Harvest crates stand on, and slide along, a row of parallel members that run the length of a cart's deck. Design that member; 300 are needed a year.

- It spans 1,190 mm between the inner faces of two end tubes, which are 25 mm high. The top must be flush with them.
- Worst load: one full crate, 216 N, at mid-length on a single member.
- Short cross ties, 25 mm high, meet the sides of some of them, 130 and 400 mm to either side of mid-length. The two outermost also stand on 25 mm square legs, centred 135 mm from each end.
- The end tubes close off both its ends. The finished frame is dipped in liquid baths, and later stands in the rain.
- Two people lift the cart, so mass counts.

At mid-span the crate gives 216 x 1,190 / 4 = 64,300 N mm. The cross ties are welded on near there, so I allow only about 65 MPa, the strength of 6063 beside a weld.

A stock tube of 35 x 25 x 2 mm sees 37 MPa and sags 5 mm. A tube 20 mm wide would see 59 MPa, which leaves little for bumps over clods. The height is fixed at 25 mm by the flush top, so the strength has to come from width.

The tube is sawn square to 1,190 mm. Welding closes both ends, so a 6 mm hole in the underside, 15 mm from each end, lets out weld gas, bath liquid and rain. The top stays unbroken for sliding crates.

The part in CadQuery (millimetres):

```python
"""Deck rail."""

import cadquery as cq

DECK_L = 1260
TUBE_WALL, TUBE_R = 2, 1
RAIL_W, RAIL_H = 35, 25
VENT_D, VENT_IN = 6, 15  # under both ends of each closed tube, for weld gas, anodising bath and rain
RAIL_L = DECK_L - 2 * RAIL_W
SIDES = (-1, 1)

tube = (
    cq.Workplane("XY")
    .box(RAIL_W, RAIL_H, RAIL_L)
    .edges("|Z")
    .fillet(TUBE_R)
    .cut(cq.Workplane("XY").box(RAIL_W - 2 * TUBE_WALL, RAIL_H - 2 * TUBE_WALL, RAIL_L))
)

vents = (
    cq.Workplane("XZ", origin=(0, RAIL_H / 2, 0))
    .pushPoints([(0, way * (RAIL_L / 2 - VENT_IN)) for way in SIDES])
    .circle(VENT_D / 2)
    .extrude(TUBE_WALL)
)

result = tube.cut(vents)
```
